This part screws into the underside of an air manifold and guides the stem of a hand-set throttle. Heights count down from that underside.

- Manifold: M10 × 0.75 hole, threaded 8.2 mm deep, with a counterbore 11.8 mm wide and 0.78 mm deep for a 9.5 × 1 O-ring. The next valve is 22 mm away.
- Stem: M7 × 0.75 thread, then a smooth 6 mm shank from 0.3 mm down. It rises 3 mm to shut. Its 8 mm collar must meet the body's inner end 7 mm above the underside, as the open stop.
- Shank seal: a 6 × 1 O-ring.
- Gland nut: its shoulder seats 6 mm down. From there up it has an M9 × 0.5 thread between 1.2 and 3.5 mm, and a 7.5 mm nose ending at 4.1 mm.

Air is at 7 bar. Quantity: 3,000 a year.

Brass C360, turned, threaded and nickel plated: it cuts fine threads cleanly and a steel stem won't gall in it. A 13 mm hexagon, 6 mm high, is milled on; its 14.8 mm corners leave 7.2 mm to the next valve.

The M10 boss is 7 mm long, so its end forms the stem's open stop. A 9 mm relief under the hexagon lets the body screw home on the manifold, leaving 1 mm of wall outside the M7 thread.

The O-ring needs a smooth wall, so its 7.6 mm bore lies beyond the nut's thread, from 0.5 to 2.0 mm below the underside. That squeezes the 1 mm cord by 20%. The nut's nose enters 0.1 mm, which closes the gland and leaves 1.4 mm of length for the ring. A 9.1 mm relief, 1.1 mm long, ends the M9 thread so that the tool never reaches the sealing bore.

The model, in CadQuery:

```python
"""Valve body; X counts down from the manifold's underside."""

import math

import cadquery as cq

FINE_GLAND, FINE_GROOVE = 0.8, 1.5  # gland depth and width for a 1.0 cord
HEX_AF = 13
HEX_H = 6
SHANK_D = 6
BOSS_THREAD, STEM_THREAD, NUT_THREAD = (10, 0.75), (7, 0.75), (9, 0.5)
BOSS_H = 7
GLAND_FLOOR = 0.5


def section(outside, inside):
    """The half section between two profiles."""
    points = outside + inside[::-1]
    return cq.Workplane("XY").polyline([(x, d / 2) for x, d in points]).close()


def hexagon(across, rotation=30):
    radius = across / 2 / math.cos(math.radians(30))
    angles = [math.radians(rotation + 60 * i) for i in range(6)]
    return (
        cq.Workplane("YZ")
        .polyline([(radius * math.cos(a), radius * math.sin(a)) for a in angles])
        .close()
        .extrude(40, both=True)
    )


HEX_D = 14.8
VALVE_BODY_OUT = [(-BOSS_H, 9), (0.5 - BOSS_H, BOSS_THREAD[0]), (-1.5, BOSS_THREAD[0]), (-1.5, 9), (0, 9), (0, HEX_AF), (0.5, HEX_D),
                  (HEX_H - 0.5, HEX_D), (HEX_H, HEX_AF - 0.2)]
GLAND_D = SHANK_D + 2 * FINE_GLAND
GLAND_END = GLAND_FLOOR + FINE_GROOVE
GLAND_RELIEF = 1.1
NUT_THREAD_END = GLAND_END + 0.4 + GLAND_RELIEF
VALVE_BODY_IN = [(-BOSS_H, STEM_THREAD[0]), (GLAND_FLOOR, STEM_THREAD[0]), (GLAND_FLOOR, GLAND_D), (GLAND_END, GLAND_D), (GLAND_END + 0.4, 8.5),
                 (GLAND_END + 0.4, 9.1), (NUT_THREAD_END, 9.1), (NUT_THREAD_END, NUT_THREAD[0]), (HEX_H - 0.1, NUT_THREAD[0]), (HEX_H, 9.2)]

body = (
    section(VALVE_BODY_OUT, VALVE_BODY_IN)
    .revolve(360, (0, 0, 0), (1, 0, 0))
    .intersect(hexagon(HEX_AF))
)

result = body
```
